- This part sits on the axis at the lower end of a vacuum capacitor. It takes the one M6 screw of the customer's RF strap and holds a ceramic pin upright.
- Heights are from the outer face of the copper base, on which the strap must lie flat.
- The base is 4 mm thick. It has an 18.5 mm recess, 2 mm deep, in its outer face and a 12 mm hole through.
- Six copper cups stand on the base. Their floors fill 4 to 7 mm, each with a 12 mm hole, and this part centres them.
- The alumina pin is 7.96 mm in diameter and 30 mm long, with its lower end at 13 mm. During assembly it carries about 125 N downward.
- A moving tube comes down to 23.5 mm on the axis.
- There is air below and vacuum above. Assembly passes through a furnace at 820 °C; service reaches 125 °C.
- The strap carries 80 A rms at 13.56 MHz.
- We need 2,000 a year.

The strap screw needs a hard thread after a furnace run that leaves copper soft, so this is turned from 304 stainless steel. It is nickelled for brazing, and silvered outside because the strap's current flows in the surface.

- **Thread:** M6, 8 mm deep and blind. The drill point ends at 11.5 mm, leaving 1.5 mm of steel below the pin socket to keep the vacuum.
- **Head:** 18.4 mm by 2 mm. It fills the base's recess and ends flush, so the strap also lies on copper.
- **Stem:** 11.96 mm in diameter. It centres base and cups with 0.02 mm a side, then runs on to the pin at 13 mm.
- **Socket:** 8 mm bore, 5 mm deep, with a 0.8 mm wall. Cooling from brazing, steel shrinks more than alumina by about 11 × 10⁻⁶ × 8 mm × 800 K = 0.07 mm. The thin wall gives instead of cracking the pin.

The outer face also has two shallow dimples.

CAD program (FreeCAD, mm):

```python
"""Pin holder."""

import math

import FreeCAD as App
import Part
from FreeCAD import Vector

BRAZE_GAP = 0.1  # on the diameter
FIT = 0.04  # the centring seats, off the shaft
EDGE = 0.3
PITCH = {2.5: 0.45, 3: 0.5, 4: 0.7, 5: 0.8, 6: 1}
DRILL_PAST = 2  # core hole beyond a blind thread
BOSS_D, TERMINAL_M = 18.5, 6
BOSS_T, TERMINAL_DEPTH = 2, 8
DIMPLE_D, DIMPLE_H, DIMPLE_R, DIMPLE_ANGLE = 1.5, 0.2, 7.9, 132
STEM_D = 12  # the hole in the base and the cups, which the stem centres
HOLDER_H, SOCKET_D, SOCKET_H = 18, 9.6, 5  # a thin wall, which gives as it shrinks on the ceramic
PIN_D = 8
Z_PIN = HOLDER_H - SOCKET_H


def boss(d, z0, z1):
    """A round feature between two heights."""
    return Part.makeCylinder(d / 2, z1 - z0, Vector(0, 0, z0))


def blind_thread(m, depth):
    """A tapped hole from z = 0 upward, with its core hole and drill point."""
    core = m - PITCH[m]
    point = Part.makeCone(core / 2, 0, 0.3 * core, Vector(0, 0, depth + DRILL_PAST))
    return boss(m, 0, depth).multiFuse([boss(core, depth, depth + DRILL_PAST), point])


def rims(part, *places):
    """The circular edges at each (diameter, height)."""
    return [e for e in part.Edges if isinstance(e.Curve, Part.Circle) for d, z in places
            if abs(e.Curve.Radius - d / 2) < 0.001 and abs(e.Curve.Center.z - z) < 0.001]


p = boss(BOSS_D - BRAZE_GAP, 0, BOSS_T).multiFuse([
    boss(STEM_D - FIT, BOSS_T, Z_PIN),
    boss(SOCKET_D, Z_PIN, HOLDER_H),
])
p = p.cut(boss(PIN_D, Z_PIN, HOLDER_H))
p = p.cut(blind_thread(TERMINAL_M, TERMINAL_DEPTH)).removeSplitter()  # M6 for the RF strap
p = p.makeChamfer(EDGE, rims(p, (BOSS_D - BRAZE_GAP, 0), (STEM_D - FIT, Z_PIN), (TERMINAL_M, 0)))
for angle in (DIMPLE_ANGLE, DIMPLE_ANGLE + 180):
    a = math.radians(angle)
    centre = Vector(DIMPLE_R * math.cos(a), DIMPLE_R * math.sin(a), 0)
    p = p.cut(Part.makeCylinder(DIMPLE_D / 2, DIMPLE_H, centre))

result = p
Part.show(result)
```
